- Drives the tilt of a small camera through a trunnion, and gives way at about 0.5 N m when the camera is pushed by hand or by debris.
- All of it lives in a bay only 5.3 mm deep. Datum: the bay's floor; sizes in mm outward.
- Trunnion: flange 26 across with its friction face at 1.5, then a 9.98 stub.
- Disc spring 20 x 10.2 x 0.5 on the stub: 254 N at a fitted height of 0.7. A 1 mm retaining clip holds it.
- Idler: 31 teeth, module 0.6, from 1.1 to 4.1, axis 25.5 away.
- Greased, friction about 0.1.
- Yearly need: 240.

Depth is the problem. Flange, a full 3 mm gear, washer, spring and clip would end at 1.5 + 3 + 0.5 + 0.7 + 1 = 6.7 mm, outside the 5.3 mm bay. So only the teeth keep the full 3 mm, and the middle is turned down to a 0.7 mm web. The stack then ends at 4.4 mm.

The flange sits in a shallow recess, 27 mm across and 0.4 mm deep. The spring and its washer sit in one on the other side, 21 mm across and 1.9 mm deep. The web is the clutch disc. Without the washer, the spring would bear on the web at a radius of 10 mm but on the clip at 5.1 mm, so with the same grease it would slip on the clip first: 254 x 0.1 x (9.6 + 5.1) mm = 0.37 N m, a quarter below the 0.5 N m asked for. So a steel washer 20.5 mm across and 0.5 mm thick goes between web and spring, and its hole fits two flats on the stub, which keep it from turning. The washer slips on the web near its rim: 254 x 0.1 x (9.6 + 10) mm = 0.5 N m. That still needs measuring.

I ask the trunnion's designer for the flats: 9 mm apart, from the stub's tip down to 2 mm above the bay's floor, which is 0.2 mm below the washer. They cross the clip's groove but leave about 70% of its edge, which is plenty for 254 N. The clip's opening goes over a flat.

The idler's distance gives 54 teeth. At slip a tooth sees 0.5 / 0.0162 = 31 N, which is little for brass. I turn the blank from bar with a 10.04 mm bore, which runs freely on the stub, and then hob it.

The model, in CadQuery:

```python
"""Tilt gear. Turns on its trunnion when the camera is forced round; the trunnion's flange lies in one recess, the spring and its washer in the other.
Z runs outward from the camera's middle; the bay's floor is at z = 34.5."""

import math
import cadquery as cq

SLIP = 0.04  # added to the bore, so that it runs freely on the stub
TILT_CLUTCH_FACE, TILT_CLUTCH_D, TILT_STUB, TILT_WEB, TILT_SPRING = 36, 26, 10, 0.7, (20, 10.2, 0.5, 0.7)  # slips at 0.5 N m, with a 0.5 washer between web and spring that turns with the stub
MODULE = 0.6
TILT_TEETH = 54
GEAR_T = 3
BACKLASH = 0.06
TILT_GEAR_X = 35.6


def polar(radius, degrees):
    return radius * math.cos(math.radians(degrees)), radius * math.sin(math.radians(degrees))


def involute(teeth, module, radius, backlash):
    """Half the angle that a 20 degree tooth spans at this radius."""
    pitch, inv = module * teeth / 2, lambda a: math.tan(a) - a
    base = pitch * math.cos(math.radians(20))
    return math.degrees((math.pi * module / 2 - backlash) / (2 * pitch) + inv(math.radians(20)) - inv(math.acos(min(base / radius, 1))))


def gear_outline(teeth, z):
    """Spur gear with a tooth on +X."""
    root, tip = MODULE * (teeth / 2 - 1.25), MODULE * (teeth / 2 + 1)
    radii = (root, (root + tip) / 2, tip)
    half = [involute(teeth, MODULE, r, BACKLASH) for r in radii]
    outline = cq.Workplane("XY", origin=(0, 0, z)).moveTo(*polar(root, -half[0]))
    for k in range(teeth):
        middle = k * 360 / teeth
        rise = [polar(r, middle - h) for r, h in zip(radii, half)]
        fall = [polar(r, middle + h) for r, h in zip(radii, half)]
        following = polar(root, (k + 1) * 360 / teeth - half[0])
        outline = (
            outline.threePointArc(rise[1], rise[2])
            .lineTo(*fall[2])
            .threePointArc(fall[1], fall[0])
            .lineTo(*following)
        )
    return outline.close()


gear = (
    gear_outline(TILT_TEETH, TILT_GEAR_X)
    .extrude(GEAR_T)
    .faces("<Z").workplane(origin=(0, 0, TILT_GEAR_X))
    .hole(TILT_CLUTCH_D + 1, TILT_CLUTCH_FACE - TILT_GEAR_X)
    .faces(">Z").workplane(origin=(0, 0, TILT_GEAR_X + GEAR_T))
    .cboreHole(TILT_STUB + SLIP, TILT_SPRING[0] + 1, TILT_GEAR_X + GEAR_T - TILT_CLUTCH_FACE - TILT_WEB)
)

result = gear
```
